- Removable top of a toy quadcopter, seen close up on the shelf; 200,000 a year. Used dry.
- Datum: craft's centre on the floor, nose toward −y, mm.
- Rests at z 29 on four 45.6 rings centred at x, y ±29; blades turn inside them. Top limit z 60.
- Pegs, 2 diameter, at y 0, z 25.5: one ends at x −29.3, the other at +27.9 with a 25° ramp. Post faces at x ±27.
- Camera: barrel 8.6, face at y −25.2, z 42.4; body 8.5 square, back at y −17.
- Video board 21 x 29, top face z 37, middle y −0.5; screws 1.4 x 5 at x ±8.2, y −3.5. Gives off 1.3 W.
- Antenna plug pushed up at x −4.8, y 9.9 with 15 N.
- Upright antenna root, 1.6 x 6, top at (−5.5, 21.3, 38.8).
- Connectors below reach z 30.3.
- 20 N down on top, 10 N on the nose. Off without tools.

It must shine, spring and carry electronics, so it is ABS, moulded with a 1 mm wall and sprayed.

At each wing tip the edge dips to a tab with a 2.3 mm eye. One eye hooks on the long peg; the other tab bends over the ramped one. Two ribs arch over the video board from wing to wing and stop the tips spreading. On the ramped peg's side they run out into the roof short of the tip, because a tab clamped there couldn't bend.

The board hangs on two bosses. The antenna plug is pushed on 13.4 mm behind them, which would bend the bosses, so a rib, 0.5 mm thick at its foot, backs the board there. It is 8 mm high; with its foot held by friction, a 4 mm strip of it buckles only at some 30 N.

For the heat, the 10.4 mm window leaves a gap round the lens and two slots open the tail. A pocket takes the camera and a tube the antenna's root; both are glued.

Pocket, tube and bosses draw straight up or down. Only the window and the two eyes need slides.

Thick roots would show as sink marks in the gloss; on a 1 mm skin about 0.6 is the limit. A single arch would be 1.3 mm thick there, and sturdier pocket walls and ribs 1.1 to 1.2. So all the ribs and the pocket's walls are 0.6 mm at the skin, with 0.25° of draft a side. The arch is two such ribs, at y −0.5 and +1.8, which together are nearly nine tenths as stiff as the single one and leave 1 mm of mould steel beside the bosses. The bosses need their 1.2 mm walls for the screws, so a groove 0.8 mm wide and 0.3 deep runs in the skin round the foot of each; the first sprayed canopies must show whether a mark is left. They must show it round the antenna too, where the tube's wall is 1 mm at the skin and has no groove; if a mark shows there, a tube 2.9 mm across instead of 3.7 brings the wall down to 0.6.

The model, in CadQuery:

```python
"""Canopy."""

import math
import cadquery as cq

DRAFT = 0.7
LEAN = math.tan(math.radians(DRAFT))
ROTOR = 29
DUCT_TOP = 29
PEG_D, PEG_Z, PEG_END = 2, 25.5, 29.3
UFL_BASE = (2.6, 2.6, 0.35)
SCREW_D = 1.4
SCREW_LENGTH = 5
PILOT_D = 1.1
BOSS_D = 3
VIDEO_Y = -1.5
VIDEO_Z = 37
VIDEO_WIDTH = 21
VIDEO_SCREWS = [(-8.2, -2), (8.2, -2)]
AERIAL_SOCKET = (4.8, 11.4)
SILL, SKIRT = DUCT_TOP, 22
CANOPY_WALL = 1
HULL = [(6.3, -28, 48.4), (9.2, -26.5, 50.7), (11.2, -24, 52.1), (12.7, -20, 53), (13.7, -15, 53.3), (14.3, -6, 52.3),
        (14.1, 4, 49.4), (12.7, 13, 45), (10.6, 19.5, 41), (8.2, 24, 37.9), (5.4, 26.3, 35)]
NOSE_Y, TAIL_Y, NOSE_LEAN, SIDE_LEAN = HULL[0][1], HULL[-1][1], 3.5, 3
WING_TIP, WING_TIP_Y, WING_ROOT, WING_ROOT_Y = 27.9, (-5.8, 4.8), 9, (-10.3, 19)
WING_TOP_TIP, WING_TOP_MIDDLE, WING_LEAN = 34.2, 37, 5
WING_CORNER, WING_EDGE, WING_BLEND = 3.6, 2, 5
TAB_BOTTOM, TAB_WIDTH, TAB_START = 23.2, (5, 9), 24
TAB_BLEND = 1.5  # where a tab's edges meet the sill
EYE_D = PEG_D + 0.3
LENS_Z, WINDOW_D, BEZEL_D, BEZEL_PROUD = 42.4, 10.4, 13.2, 0.3
VIDEO_PILOT_DEPTH = 12  # cored right up to the wall
RIB, RIB_DRAFT = 0.62, 0.25  # thickness at the hull's highest point, which leaves 0.6 at the skin; a thicker root would show as a sink mark
SOCKET_RIB = 0.52  # thickness, at the board, of the rib that backs it while the antenna's plug is pressed on
BOSS_GROOVE_R, BOSS_GROOVE_SHIFT = 2.35, 0.22  # the inside, moved that far out and up, cuts the groove 0.3 deep in the sloping skin
VENT_X, VENT_WIDTH, VENT_TOP = 2.6, 2.2, 33
HOOP = [(WING_TIP, 29.2), (13, 29.6), (10.9, 32), (10.9, 38), (6, 40.5), (0, 41)]  # the free edge of the two ribs from wing to wing
HOOP_Y = (-0.5, 1.8)  # between the bosses and the motors' plugs
HOOP_END = 19  # on the barb's side the ribs rise from here into the wing's roof
LENS_Y = -25.2
BARREL_LENGTH = 2
NECK_LENGTH = 1.2
CAMERA_SIDE = 8.5
CAMERA_DEPTH = 5
GLUE_GAP = 0.05
POCKET_PLAY = 0.1
CAMERA_BACK = LENS_Y + BARREL_LENGTH + NECK_LENGTH + CAMERA_DEPTH
AERIAL_ROOT = (-5.5, 21.3, 38.8)
AERIAL_TIP_D = 1.6
AERIAL_STUB = 6
AERIAL_COLLAR_D = 3.3
AERIAL_STUB_D, AERIAL_TUBE_D = AERIAL_TIP_D, 3.7  # the hole that holds the root passes the tip


def upright(width, low, high, widens, middle=0):
    """The drafted outline of a wall or rib, that wide at its top; it widens upward (1) or downward (-1)."""
    foot = width / 2 - widens * (high - low) * LEAN
    return [(middle - foot, low), (middle + foot, low), (middle + width / 2, high), (middle - width / 2, high)]


def drafted_block(width, length, start, height, growth):
    """A block on the point start, that wide and long there; each side moves out by growth over its height."""
    return (
        cq.Workplane("XY", origin=start)
        .rect(width, length)
        .workplane(offset=height)
        .rect(width + 2 * growth, length + 2 * growth)
        .loft(ruled=True)
    )


def pilot(depth):
    """A drafted hole with a lead-in for a tapping screw, up from z = 0. It has its size halfway along the screw."""
    radius = lambda along: PILOT_D / 2 + (SCREW_LENGTH / 2 - along) * LEAN
    return (
        cq.Workplane("XZ")
        .polyline([(0, 0), (0, depth), (radius(depth), depth), (radius(0.2), 0.2), (SCREW_D / 2 + 0.1, 0)])
        .close()
        .revolve(360, (0, 0, 0), (0, 1, 0))
    )


def arch(half, y, crest):
    """A section of the hull. It is squarer toward nose and tail, and leans with them."""
    fullness = 3 + 1.5 * (y / NOSE_Y) ** 4
    side_lean, end_lean = math.tan(math.radians(SIDE_LEAN)), math.tan(math.radians(NOSE_LEAN))
    points = []
    for step in range(17):
        turn = math.pi * step / 16
        across, up = math.cos(turn) * half ** -0.3, math.sin(turn) * (crest - SKIRT) ** -0.3
        reach = (abs(across) ** fullness + abs(up) ** fullness) ** (-1 / fullness)
        z = SKIRT + (crest - SKIRT) * up * reach
        points.append(cq.Vector(across * reach * (half - (z - SILL) * side_lean), y * (1 + (z - SILL) * end_lean / NOSE_Y), z))
    return cq.Wire.assembleEdges([
        cq.Edge.makeSpline(points, parameters=[float(step) for step in range(17)]),
        cq.Edge.makeLine(points[-1], points[0]),
    ])


def canopy_form(inset):
    """Hull and wings as one blended solid, that far inside the canopy's skin."""
    guide, sections = cq.Edge.makeSpline([cq.Vector(*point) for point in HULL]), []
    for step in range(25):
        at, way = guide.positionAt(step / 24), guide.tangentAt(step / 24)
        shift = inset * (1 - step / 12)
        half = at.x - (inset * math.hypot(way.x, way.y) - shift * way.x) / way.y
        crest = at.z - (inset * math.hypot(way.z, way.y) - shift * way.z) / way.y
        sections.append(arch(half, at.y + shift, crest))

    one = [(WING_ROOT, WING_ROOT_Y[0]), (WING_TIP, WING_TIP_Y[0]), (WING_TIP, WING_TIP_Y[1]), (WING_ROOT, WING_ROOT_Y[1])]
    outline = (
        cq.Workplane("XY")
        .polyline(one + [(-x, y) for x, y in one[::-1]])
        .close()
        .offset2D((SILL - SKIRT) * math.tan(math.radians(WING_LEAN)) - inset, "intersection")
        .val()
    )
    plan = cq.Sketch().face(outline).vertices("<X or >X").fillet(WING_CORNER - inset).reset()
    crown = WING_TIP ** 2 / (2 * (WING_TOP_MIDDLE - WING_TOP_TIP))
    roof = cq.Workplane("XZ", origin=(0, 0, WING_TOP_MIDDLE - crown)).circle(crown - inset).extrude(2 * ROTOR, both=True)
    wings = (
        cq.Workplane("XY", origin=(0, 0, SKIRT))
        .placeSketch(plan)
        .extrude(WING_TOP_MIDDLE - SKIRT + 1, taper=WING_LEAN)
        .intersect(roof)
        .faces(">Z")
        .edges()
        .fillet(WING_EDGE - inset)
    )

    form = cq.Workplane(obj=cq.Solid.makeLoft(sections)).union(wings)
    hull = max(form.faces("%BSPLINE").vals(), key=lambda f: f.Area())
    roots = []
    for edge in hull.Edges():
        middle = edge.positionAt(0.5)
        if middle.z > SKIRT + 0.1 and WING_ROOT_Y[0] - 2 < middle.y < WING_ROOT_Y[1]:
            roots.append(edge)
    return form.newObject(roots).fillet(WING_BLEND + inset)


def over_sill(half_length, half_width, top):
    """All that lies above the canopy's lower edge, which dips to a tab at each wing tip."""
    tab = (
        cq.Workplane("YZ", origin=(TAB_START, 0, 0))
        .polyline([
            (-TAB_WIDTH[0] / 2, TAB_BOTTOM), (TAB_WIDTH[0] / 2, TAB_BOTTOM),
            (TAB_WIDTH[1] / 2, SILL), (TAB_WIDTH[1], SILL),
            (TAB_WIDTH[1], SILL + CANOPY_WALL), (-TAB_WIDTH[1], SILL + CANOPY_WALL),
            (-TAB_WIDTH[1], SILL), (-TAB_WIDTH[1] / 2, SILL),
        ])
        .close()
        .extrude(half_width - TAB_START)
        .edges("|X").edges("<Z")
        .fillet(1.5)
        .edges("|X")
        .edges(cq.selectors.BoxSelector(
            (TAB_START, -TAB_WIDTH[1] / 2 - 0.1, SILL - 0.1), (half_width, TAB_WIDTH[1] / 2 + 0.1, SILL + 0.1)))
        .fillet(TAB_BLEND)
    )
    return (
        cq.Workplane("XY", origin=(0, 0, SILL))
        .box(2 * half_width, 2 * half_length, top - SILL, centered=(True, True, False))
        .union(tab)
        .union(tab.mirror("YZ"))
    )


def nose_plane(out):
    """The nose's leaning face round the lens, or a plane that far in front of it."""
    lean = math.radians(NOSE_LEAN)
    return cq.Plane(
        origin=(0, NOSE_Y + (LENS_Z - SILL) * math.tan(lean) - out, LENS_Z),
        xDir=(1, 0, 0),
        normal=(0, -math.cos(lean), math.sin(lean)),
    )


def window():
    return cq.Workplane("XZ", origin=(0, NOSE_Y - 2, LENS_Z)).circle(WINDOW_D / 2).extrude(-5.5)


def eyes():
    eye = cq.Workplane("YZ", origin=(TAB_START, 0, PEG_Z)).circle(EYE_D / 2).extrude(PEG_END + 1 - TAB_START)
    return eye.mirror("YZ", union=True)


def aerial_hole():
    radius = AERIAL_STUB_D / 2 + GLUE_GAP
    x, y, z = AERIAL_ROOT
    return cq.Workplane(obj=cq.Solid.makeCone(
        radius, radius + (AERIAL_STUB + 2) * LEAN, AERIAL_STUB + 2, cq.Vector(x, y, z - AERIAL_STUB)))


def vents():
    """Two slots in the tail, open at the sill. With the gap round the lens they let air pass along both faces of the video board."""
    slot = (
        cq.Workplane("XZ", origin=(0, TAIL_Y - 2.2, 0))
        .polyline(upright(VENT_WIDTH, SILL - 1, VENT_TOP, -2, VENT_X))
        .close()
        .extrude(-3)
        .edges("|Y").edges(">Z")
        .fillet(0.8)
    )
    return slot.mirror("YZ", union=True)


def canopy_skin():
    """The outside, with the ring round the camera's window and the collar of the antenna."""
    rim = cq.Workplane(nose_plane(BEZEL_PROUD)).circle(BEZEL_D / 2).val()
    ring = (
        cq.Workplane(obj=cq.Solid.extrudeLinear(rim, [], cq.Vector(0, 3, 0)))
        .faces("<Y")
        .edges()
        .fillet(0.25)
    )
    x, y, z = AERIAL_ROOT
    collar = cq.Solid.makeCone(AERIAL_COLLAR_D / 2 + 0.2, AERIAL_COLLAR_D / 2, 3.5, cq.Vector(x, y, z - 3.5))
    return canopy_form(0).union(ring).union(cq.Workplane(obj=collar))


def hoop():
    """One of the two ribs that arch over the video board. They keep the wings from spreading off their pegs, and run out short of the wing tip that springs over the barb."""
    top = HULL[4][2]
    opening = (
        cq.Workplane("XZ")
        .polyline([(WING_TIP, SILL), *HOOP, *[(-x, z) for x, z in HOOP[-2::-1]], (-WING_TIP, SILL)])
        .close()
        .extrude(CANOPY_WALL, both=True)
    )
    run_out = (
        cq.Workplane("XZ")
        .polyline([(HOOP_END, SILL), (HOOP_END + ROTOR, SILL), (HOOP_END + ROTOR, SILL + ROTOR)])
        .close()
        .extrude(CANOPY_WALL, both=True)
    )
    return (
        cq.Workplane("YZ")
        .polyline(upright(RIB, SILL, top, RIB_DRAFT / DRAFT))
        .close()
        .extrude(WING_TIP - 0.5, both=True)
        .cut(opening)
        .cut(run_out)
    )


def boss_grooves(inside):
    """A shallow groove in the skin round the foot of each boss, against the sink mark of its thick wall."""
    (x, y), height = VIDEO_SCREWS[-1], HULL[4][2] - VIDEO_Z
    foot = cq.Vector(x, y + VIDEO_Y, VIDEO_Z)
    return (
        inside.translate((BOSS_GROOVE_SHIFT, 0, BOSS_GROOVE_SHIFT))
        .intersect(cq.Workplane(obj=cq.Solid.makeCone(BOSS_GROOVE_R + height * LEAN, BOSS_GROOVE_R, height, foot)))
        .cut(cq.Workplane(obj=cq.Solid.makeCylinder(BOSS_D / 2, height, foot)))
        .mirror("YZ", union=True)
    )


def canopy_room():
    """The inside with the bosses' grooves, less the hoops, the camera's pocket, the antenna's tube, the bosses of the video board and the rib behind its antenna socket."""
    top, pocket = HULL[4][2], CAMERA_SIDE + 2 * POCKET_PLAY
    mouth = LENS_Z - CAMERA_SIDE / 2
    rib_lean = math.tan(math.radians(RIB_DRAFT))
    narrowing = (top - mouth - CAMERA_SIDE) * rib_lean  # of the pocket, above the camera
    back = CAMERA_BACK + GLUE_GAP - narrowing
    length = CAMERA_DEPTH + RIB - 0.5
    fittings = drafted_block(
        pocket - 2 * narrowing + 2 * RIB, length, (0, back + RIB - length / 2, top), mouth - top, -(top - mouth) * rib_lean)
    fittings = fittings.cut(drafted_block(
        pocket - 2 * narrowing, 2 * CAMERA_DEPTH, (0, back - CAMERA_DEPTH, top), mouth - top, (top - mouth) * rib_lean))
    fittings = fittings.union(
        cq.Workplane("XZ", origin=(0, CAMERA_BACK + 0.3, 0))
        .polyline(upright(RIB, mouth + CAMERA_SIDE, top, RIB_DRAFT / DRAFT))
        .close()
        .extrude(CAMERA_DEPTH - 1)
    )
    height = top - VIDEO_Z
    for x, y in VIDEO_SCREWS:
        boss = cq.Solid.makeCone(BOSS_D / 2, BOSS_D / 2 + height * LEAN, height, cq.Vector(x, y + VIDEO_Y, VIDEO_Z))
        fittings = fittings.union(cq.Workplane(obj=boss))
    fittings = fittings.union(drafted_block(
        VIDEO_WIDTH / 2, SOCKET_RIB,
        (UFL_BASE[0] / 2 - AERIAL_SOCKET[0] - VIDEO_WIDTH / 4, VIDEO_Y + AERIAL_SOCKET[1], VIDEO_Z),
        height, height * rib_lean))
    x, y, z = AERIAL_ROOT
    tube = cq.Solid.makeCone(
        AERIAL_TUBE_D / 2, AERIAL_TUBE_D / 2 + (AERIAL_STUB + 2) * LEAN, AERIAL_STUB + 2, cq.Vector(x, y, z - AERIAL_STUB))
    fittings = fittings.union(cq.Workplane(obj=tube))
    for x, y in VIDEO_SCREWS:
        fittings = fittings.cut(pilot(VIDEO_PILOT_DEPTH).translate((x, y + VIDEO_Y, VIDEO_Z)))

    inside = canopy_form(CANOPY_WALL)
    room = inside.union(boss_grooves(inside)).cut(fittings)
    for y in HOOP_Y:
        room = room.cut(hoop().translate((0, y, 0)))
    return room


def make_canopy():
    return (
        canopy_skin()
        .intersect(over_sill(2 * ROTOR, 2 * ROTOR, 3 * ROTOR))
        .cut(canopy_room())
        .cut(window())
        .cut(eyes())
        .cut(aerial_hole())
        .cut(vents())
    )


result = make_canopy()
```
